- Turning half of a push-button locking joint in a laptop stand's leg; it also shows the angle. Six per stand, 600,000 a year.
- Datum: joint axis and the rim of the fixed cup; heights run outward.
- The cup's rim reaches radius 19.5. Its rebate has radius 17.95 and is 1.5 deep.
- A locking gear with 24 teeth (2.4 mm wide at radius 14.8, 1.5 at 16.3) enters from height -1.3 to 2.5, tapering 4°. Its web's outer face is at 0.2, its rim's inner radius 12.8. A spring pushes it outward with 10 N; pressed, it drops 4.3 mm.
- A steel disc 19.8 mm across holds this part down at height 2.5. Two button legs pass inside radius 8.
- The button is 20 mm across, its crown at 14.2; its pointer shows the setting.
- The link's bore, 35 × 11.3 mm, starts 20 mm from the axis, centred at height 7.65. An 8 mm tab is staked 1.8 mm into it, its tip 36.5 mm from the axis.
- The next link passes at 15.3.
- Torque 16 N·m; sideways moment 3.3 N·m.

Torque comes in through the gear and leaves through the link, so teeth and tang belong in one piece. I mould it in PA6-GF30: stiff under lasting load, with the teeth formed along the draw.

The tooth gaps taper by 4° like the gear, so the spring seats it without play. The taper runs on 0.5 mm past the gear's end, but the gear's web meets the web of this part after 0.3 mm. That rise takes up 0.3 × tan 4° = 0.02 mm on each flank; teeth slacker than that keep a little play.

A thrust ring 0.8 mm high, of 19.3 mm radius, runs on the cup's rim and resists rocking. The spigot inside it centres the joint. The holding disc presses on a 2 mm web at the bottom of the button's well; the web's 16.4 mm hole passes the button's legs.

The face lies at 14.5 mm, 0.3 mm above the button's crown and 0.8 mm below the next link, and its edge is rounded. Twenty-four engraved ticks match the teeth.

The tang is cored for even walls. Six crush ribs, 0.15 mm proud of the link's bore, take up its tolerance, and a window takes the tab.

CAD program (FreeCAD, mm):

```python
"""Dial housing; z = 0 lies 0.8 above the cup's rim. The steel disc bears on the floor of the button's well, and presses the thrust ring onto the cup's rim."""

import math

import FreeCAD as App
import Part
from FreeCAD import Vector

DRAFT, FINE_DRAFT = 1, 0.5  # the fine one on the tang, its outer pockets, the bore beyond the teeth's taper, and the button's well
PLAY, PIVOT_PLAY, GAP = 0.2, 0.3, 0.5  # between mouldings; on a pivot's diameter; between pieces that pass each other
HUB_R, HUB_T, HUB_EDGE, SHOULDER = 19.5, 13.7, 1.5, 20  # the heads are flush with the coated links; their round edges slide past each other
THRUST = 0.8  # the ring on which a dial housing runs, which keeps the links apart
BORE_W = 35
BORE_T = 11.3
TAB_END = 16.5
TAB_W = 8
TAB_SLIT = 0.2
TANG_L, TANG_WALL, TANG_R = 32, 2, 1.2
TANG_W, TANG_T = BORE_W - 2 * PLAY, BORE_T - 2 * PLAY
CRUSH, CRUSH_R, CRUSH_Y, CRUSH_LEAD = 0.15, 0.8, 15, 3  # six crush ribs stand proud of the bore, and take up the tube's tolerance
WINDOW_W = TAB_W + 1
TEETH, ROOT_R, TIP_R, TOOTH_ROOT, TOOTH_TIP = 24, 14.8, 16.3, 2.4, 1.5
TOOTH_TAPER = 4
GEAR_OUT = 3.8
GEAR_WEB = 1.5
SPIGOT_R = 17.8
REBATE = 1.5
WALL = 2
WEB_HOLE = 16.4
MOUTH = PLAY - REBATE  # heights from the cup's rim, locked; here the dial housing's teeth begin and the gear is widest
PUSH = MOUTH + GEAR_WEB
WEB_TOP = PUSH + PIVOT_PLAY + WALL
BUTTON_D = 20
DIAL_R, TICK_L, TICK_W, TICK_OUT, ENGRAVE = 14, 2.8, 0.6, 1.2, 0.3

Z_AXIS = Vector(0, 0, 1)
SHARP = 0.002  # radius of the teeth's inner corners at the mouth, from where they widen


def narrowing(length, angle):
    """What a draft takes off each side over a length."""
    return length * math.tan(math.radians(angle))


def line(a, b):
    return Part.LineSegment(a, b).toShape()


def arc(a, b, c):
    return Part.Arc(a, b, c).toShape()


def rectangle(x_min, x_max, width, z):
    """Outline across the x axis, at height z."""
    y = width / 2
    corners = [(x_min, -y), (x_max, -y), (x_max, y), (x_min, y), (x_min, -y)]
    return Part.makePolygon([Vector(a, b, z) for a, b in corners])


def pocket_outline(x, y, wide, high, radius):
    """Rectangle with round corners, square to the x axis."""
    p, q = wide / 2 - radius, high / 2 - radius
    corners = []
    for i, (dy, dz) in enumerate([(p, q), (-p, q), (-p, -q), (p, -q)]):
        angles = [math.radians(90 * i + a) for a in (0, 45, 90)]
        corners.append(
            [
                Vector(x, y + dy + radius * math.cos(a), HUB_T / 2 + dz + radius * math.sin(a))
                for a in angles
            ]
        )
    edges = []
    for i, corner in enumerate(corners):
        edges += [arc(*corner), line(corner[2], corners[(i + 1) % 4][0])]
    return Part.Wire(edges)


def pocket(y, wide, high, length, taper):
    """Pocket from the tang's tip towards the head."""
    tip, inset = SHOULDER + TANG_L, narrowing(length, taper)
    outlines = [
        pocket_outline(tip, y, wide, high, 1.5),
        pocket_outline(tip - length, y, wide - 2 * inset, high - 2 * inset, 1.5 - inset),
    ]
    return Part.makeLoft(outlines, True, True)


def tang_hollows():
    """Three pockets from the tang's tip; the outer two run on into the corners behind the shoulder."""
    wide, high = (TANG_W - WINDOW_W) / 2 - 2 * TANG_WALL, TANG_T - 2 * TANG_WALL
    out = (WINDOW_W + 2 * TANG_WALL + wide) / 2
    core = Part.makeCylinder(TIP_R + PLAY + WALL, HUB_T)
    hollows = [
        pocket(y, wide, high, TANG_L + SHOULDER / 2 - 1, FINE_DRAFT).cut(core) for y in (-out, out)
    ]
    return hollows + [pocket(0, WINDOW_W, high, TANG_L - TAB_END - 2.5, DRAFT)]


def link_end():
    """Round-nosed head with its tang along +x; its open side lies at z = 0."""
    root, tip, middle = SHOULDER - 1, SHOULDER + TANG_L, HUB_T / 2
    sunk = 2 * (CRUSH_R - CRUSH)
    inset = narrowing(HUB_T, DRAFT)
    nose = Part.makeCone(HUB_R, HUB_R - inset, HUB_T, Vector(), Z_AXIS, 180)
    block = Part.makeLoft(
        [
            rectangle(0, SHOULDER, 2 * HUB_R, 0),
            rectangle(0, SHOULDER - inset, 2 * (HUB_R - inset), HUB_T),
        ],
        True,
        True,
    )
    head = nose.rotated(Vector(), Z_AXIS, 90).fuse(block).removeSplitter()
    rim = [
        e for e in head.Edges if e.CenterOfMass.z > HUB_T - 0.01 and e.CenterOfMass.x < SHOULDER - 1
    ]
    head = head.makeFillet(HUB_EDGE, rim)

    y, z = TANG_W / 2, TANG_T / 2
    y_top = y - narrowing(z, FINE_DRAFT)
    outline = [(-y, 0), (-y_top, -z), (y_top, -z), (y, 0), (y_top, z), (-y_top, z), (-y, 0)]
    tang = Part.Face(Part.makePolygon([Vector(root, a, middle + b) for a, b in outline]))
    tang = tang.extrude(Vector(TANG_L + 1, 0, 0))
    long_edges = [
        e
        for e in tang.Edges
        if root + 1 < e.CenterOfMass.x < tip - 1 and abs(e.CenterOfMass.z - middle) > z - 0.01
    ]
    tang = tang.makeFillet(TANG_R, long_edges)
    tang = tang.makeChamfer(0.6, [e for e in tang.Edges if e.CenterOfMass.x > tip - 0.01])

    side, flat = (BORE_W - sunk) / 2, (BORE_T - sunk) / 2
    ribs = [(-side, 0), (side, 0)] + [(i * CRUSH_Y, j * flat) for i in (-1, 1) for j in (-1, 1)]
    length, along = TANG_L - CRUSH_LEAD, Vector(1, 0, 0)
    lead_r = CRUSH_R - narrowing(CRUSH_LEAD, 10)
    end = head.fuse(tang)
    for a, b in ribs:
        start = Vector(root, a, middle + b)
        rib = Part.makeCylinder(CRUSH_R, length, start, along)
        lead = Part.makeCone(CRUSH_R, lead_r, CRUSH_LEAD, start + along * length, along)
        end = end.fuse([rib, lead])

    window_l = TAB_END - 0.4
    window_end = SHOULDER + TAB_END + TAB_SLIT
    window = Part.makeLoft(
        [
            rectangle(
                window_end - window_l + inset, window_end - inset, WINDOW_W - 2 * inset, 0
            ),
            rectangle(window_end - window_l, window_end, WINDOW_W, HUB_T),
        ],
        True,
        True,
    )
    return end.cut([window] + tang_hollows()).removeSplitter()


def teeth(z, inset, flank=0, tip=0):
    """The gear's outline, grown by the play at its flanks and at its tips and roots; the inset draws it in, and rounds its inner corners."""
    slope = (TOOTH_ROOT - TOOTH_TIP) / 2 / (TIP_R - ROOT_R)
    foot = TOOTH_ROOT / 2 + flank + slope / 2
    root_r, tip_x = ROOT_R + tip, TIP_R + tip - inset

    # the flank runs along y = rise - slope * x, and meets the root circle at the corner
    rise, square = foot + slope * (ROOT_R - 0.5), 1 + slope**2
    x = (rise * slope + math.sqrt(root_r**2 * square - rise**2)) / square
    corner = Vector(x, rise - slope * x, 0)
    normal = Vector(slope, 1, 0) * (1 / math.sqrt(square))
    radial = corner * (1 / root_r)
    between = normal + radial
    between = between * (1 / between.Length)
    land = rise - inset * math.sqrt(square) - slope * tip_x

    pitch = 360 / TEETH
    half = math.radians(pitch / 2)
    step = App.Rotation(Z_AXIS, pitch)
    near = [Vector(tip_x, land, 0)] + [corner - v * inset for v in (normal, between, radial)]
    far = [step.multVec(Vector(v.x, -v.y, 0)) for v in reversed(near)]
    root = Vector(math.cos(half), math.sin(half), 0) * (root_r - inset)
    points = [Vector(tip_x, -land, 0)] + near + [root] + far

    edges = []
    for i in range(TEETH):
        turn = App.Rotation(Z_AXIS, i * pitch)
        p = [turn.multVec(v) + Vector(0, 0, z) for v in points]
        edges += [
            line(p[0], p[1]),
            line(p[1], p[2]),
            arc(p[2], p[3], p[4]),
            arc(p[4], p[5], p[6]),
            arc(p[6], p[7], p[8]),
            line(p[8], p[9]),
        ]
    return Part.Wire(edges)


mouth, floor, well_r, seat = MOUTH - THRUST, WEB_TOP - THRUST, BUTTON_D / 2 + PIVOT_PLAY, GEAR_OUT + GAP

seat_inset = narrowing(seat, TOOTH_TAPER)
end_inset = seat_inset + narrowing(HUB_T - WALL - mouth - seat, FINE_DRAFT)
bore = Part.makeLoft(
    [
        teeth(mouth, SHARP, 0, PLAY),
        teeth(mouth + seat, seat_inset, 0, PLAY),
        teeth(HUB_T - WALL, end_inset, 0, PLAY),
    ],
    True,
    True,
)

depth = HUB_T - floor
boss = Part.makeCone(
    well_r + WALL,
    well_r + WALL - narrowing(depth, DRAFT),
    depth,
    Vector(0, 0, HUB_T - WALL),
    Vector(0, 0, -1),
)
well = Part.makeCone(
    well_r,
    well_r - narrowing(depth, FINE_DRAFT),
    depth,
    Vector(0, 0, HUB_T),
    Vector(0, 0, -1),
)

engraved = HUB_T - ENGRAVE
scale = Part.makeCylinder(DIAL_R + TICK_W / 2, ENGRAVE, Vector(0, 0, engraved)).cut(
    Part.makeCylinder(DIAL_R - TICK_W / 2, ENGRAVE, Vector(0, 0, engraved))
)
ticks = []
for start, length, count in ((DIAL_R - TICK_L, TICK_L, TEETH), (DIAL_R, TICK_OUT, TEETH // 2)):
    tick = Part.makeBox(length, TICK_W, ENGRAVE, Vector(start, -TICK_W / 2, engraved))
    ticks += [tick.rotated(Vector(), Z_AXIS, i * 360 / count) for i in range(count)]
scale = scale.fuse(ticks).removeSplitter()

thrust_ring = Part.makeCylinder(HUB_R - PLAY, THRUST, Vector(0, 0, -THRUST))
spigot = Part.makeCylinder(SPIGOT_R, -mouth, Vector(0, 0, mouth))
web_hole = Part.makeCylinder(WEB_HOLE / 2, 2 * HUB_T, Vector(0, 0, -HUB_T))

dial = link_end().fuse([thrust_ring, spigot]).removeSplitter()
dial = dial.cut(bore).fuse(boss).cut(well).cut(web_hole).cut(scale)

result = dial.removeSplitter()
Part.show(result)
```
